A small camera board needs a mount that holds its lens over the image sensor and keeps out stray light. Datum: the board's front face at the sensor's centre; x across, y up, z along the lens.

- Sensor: 7 x 7 mm, 1 mm high.
- Lens: thread M12 x 0.5 from z 9.5 to 18.2, with a head 15.5 mm across beyond that, up to z 25.7. It is focused by turning, must go 1 mm further in, and must then stay put.
- Board: 1.6 mm thick, with 2.2 mm holes at x 10 and -10, reached from behind.
- Neighbours: a ribbon socket below y -10.2; 2 mm peg ends at (-10.2, -6.5) and (10.2, 6.5).
- If the lens is blocked, the tilt drive pushes its front up or down with 4.2 N.
- 5,000 a year, for indoor use.

Light-tightness and a fine thread set the form: a closed box over the sensor with a tube on top, moulded in black ABS round a plain 11 mm core pin, then drilled out and tapped M12 x 0.5, which avoids a core that must unscrew. Without the pin the tube would be a solid plug 14.4 mm across beside 1.4 mm walls, slow to cool and prone to sinks and voids.

The box is 16 mm square and 9.2 mm high with 1.4 mm walls, leaving 13.2 mm inside for the sensor. The tube ends at z 17.2, so the lens head can travel 1 mm inward, and 7.7 mm of thread is engaged.

The tube's wall is only 1.2 mm, about three turns of an M1.6 thread. A boss on top lengthens the thread to 3.2 mm, or nine turns, so a lock screw can hold the focus without stripping the plastic.

Ears at x 10 and -10 have 1.6 mm pilots for tapping screws from behind, and clear the pegs. A push of 4.2 N at z 25.7 is 108 N mm. Tipping about the box's edge 8 mm away, it pulls each screw with about 7 N.

CAD program (CadQuery, mm):

```python
"""Lens holder."""

import cadquery as cq

DRAFT = 0.6  # of the mouldings, degrees
PITCH = 2.54  # pin headers
PILOT_D = 1.6  # for 2 mm tapping screws


def grid(columns, rows, step_x=PITCH, step_y=PITCH):
    """Centred places, column by column."""
    return [((i - (columns - 1) / 2) * step_x, (j - (rows - 1) / 2) * step_y) for i in range(columns) for j in range(rows)]


MOUNT_W, MOUNT_H, MOUNT_WALL, MOUNT_EAR_D = 16, 9.2, 1.4, 4
MOUNT_SCREWS = grid(2, 1, 20)
TUBE_D = 14.4
TUBE_TOP = 17.2
LOCK_Z = 14.6
LOCK_BOSS_D, LOCK_THREAD_L = 3.6, 3.2  # a boss long enough for a thread in plastic
LENS_THREAD = 12


def across(y):
    """A workplane at that y, with z and x as its axes; its normal is +y."""
    return cq.Workplane("ZX", origin=(0, y, 0))


def lens_holder_body():
    """Without the lens's bore and the lock screw's hole; it stands on the camera board at z = 0. The moulding has an 11 mm core through the tube, not drawn here."""
    side, ear, ear_x, r = MOUNT_W / 2, MOUNT_EAR_D / 2, MOUNT_SCREWS[1][0], 0.6
    mount = (
        cq.Workplane("XY")
        .moveTo(side, -ear)
        .lineTo(ear_x, -ear)
        .tangentArcPoint((0, MOUNT_EAR_D))
        .lineTo(side, ear)
        .lineTo(side, side - r)
        .tangentArcPoint((-r, r))
        .lineTo(r - side, side)
        .tangentArcPoint((-r, -r))
        .lineTo(-side, ear)
        .lineTo(-ear_x, ear)
        .tangentArcPoint((0, -MOUNT_EAR_D))
        .lineTo(-side, -ear)
        .lineTo(-side, r - side)
        .tangentArcPoint((r, -r))
        .lineTo(side - r, -side)
        .tangentArcPoint((r, r))
        .close()
        .extrude(MOUNT_H, taper=DRAFT)
    )
    tube = (
        cq.Workplane("XY", origin=(0, 0, MOUNT_H))
        .circle(TUBE_D / 2 + 0.04)
        .extrude(TUBE_TOP - MOUNT_H, taper=DRAFT)
    )
    lock_boss = (
        across(LENS_THREAD / 2)
        .center(LOCK_Z, 0)
        .circle(LOCK_BOSS_D / 2)
        .extrude(LOCK_THREAD_L, taper=2 * DRAFT)
    )
    pocket = (
        cq.Workplane("XY")
        .rect(MOUNT_W - 2 * MOUNT_WALL, MOUNT_W - 2 * MOUNT_WALL)
        .extrude(MOUNT_H - MOUNT_WALL, taper=DRAFT)
    )
    pilots = (
        cq.Workplane("XY")
        .pushPoints(MOUNT_SCREWS)
        .circle(PILOT_D / 2)
        .extrude(MOUNT_H - MOUNT_WALL)
    )
    return mount.union(tube).union(lock_boss).cut(pocket).cut(pilots)


bore = cq.Workplane("XY").circle(LENS_THREAD / 2).extrude(TUBE_TOP)
# M1.6 for the lock screw
lock_hole = across(LENS_THREAD / 2 - 1).center(LOCK_Z, 0).circle(0.8).extrude(LOCK_THREAD_L + 1)

result = lens_holder_body().cut(bore).cut(lock_hole)
```
